Cold must not creep from a refrigerator's steel liner, at about 4 °C, to its steel door frame in a 30 °C room, so a strip joins the two along the top and the bottom of the door opening, 4,000 a year. Taking the frame's front plane and the chamber's wall surface as datums, the frame is 0.76 mm sheet whose edge stops 10 mm short of the wall surface, and the liner is 0.76 mm sheet lying on that surface, with its edge 28 mm behind the front plane. The opening is 660 mm wide, and upright strips of the same profile meet this one at its corners; a steel angle behind the frame begins 15 mm from the frame's edge, foam fills the space behind, the door gasket's lip presses on the front, and the visible faces are wiped with detergent or 70% ethanol.

Heat has to travel 38 mm through this strip, 10 mm across its face and 28 mm back to the liner. In PVC 2.8 mm thick that passes about 0.17 W/m K x 0.0028 m x 26 K / 0.038 m = 0.3 W per metre. Steel of 0.76 mm over the same way would pass some 26 W and chill the frame.

The section is constant, so it is extruded and cut. A tongue 10 mm deep slips behind the frame's edge and stays 5 mm clear of the steel angle. It is set back 0.76 mm, so that strip and frame form one level face for the gasket. The rear leg has the same 0.76 mm step over its last 12 mm, where the liner laps it and lies flush.

The ends are mitred at 45 degrees to meet the uprights, from 700 mm at the tongue to 660 mm at the opening.

CAD program (build123d, mm):

```python
"""Short breaker. The frame's front plane is z = 0, with the room toward +z; the tongue's edge is y = 0 and the chamber's wall surface y = 20."""

from functools import cache
from build123d import *

SKIN = 0.76
WALL = 50
FRAME = 340
IN_Y = 330
IN_LOW = 474
LINTEL = 1772
LINER_EDGE, BREAKER = -28, 20  # where liner and breaker meet; the breaker's width with its tongue
BREAKER_SECTION = [(BREAKER, 0), (BREAKER - FRAME + IN_Y, 0), (BREAKER - FRAME + IN_Y, -SKIN), (0, -SKIN), (0, -2.8), (BREAKER - 2.8, -2.8),
                   (BREAKER - 2.8, LINER_EDGE - 12), (BREAKER - SKIN, LINER_EDGE - 12), (BREAKER - SKIN, LINER_EDGE), (BREAKER, LINER_EDGE)]
BREAKER_LENGTHS = (2 * (IN_Y + BREAKER), LINTEL - IN_LOW + 2 * BREAKER)
CUT = Mode.SUBTRACT


def prism(plane, points, start, end, mode=Mode.ADD):
    with BuildSketch(plane.offset(start)) as section:
        Polygon(*points, align=None)
    extrude(section.sketch, end - start, dir=plane.z_dir, mode=mode)


def mitred(length, outline, *hollows):
    """A profile along x, mitred at both ends; length is taken at y = 0."""
    with BuildPart() as strip:
        prism(Plane.YZ, outline, -length / 2, length / 2)
        for hollow in hollows:
            prism(Plane.YZ, hollow, -length / 2, length / 2, CUT)
        prism(Plane.XY, [(-length / 2, 0), (length / 2, 0), (0, length / 2)], -WALL, WALL, Mode.INTERSECT)
    return strip.part


@cache
def make_short_breaker():
    return mitred(BREAKER_LENGTHS[0], BREAKER_SECTION)


result = make_short_breaker()
```
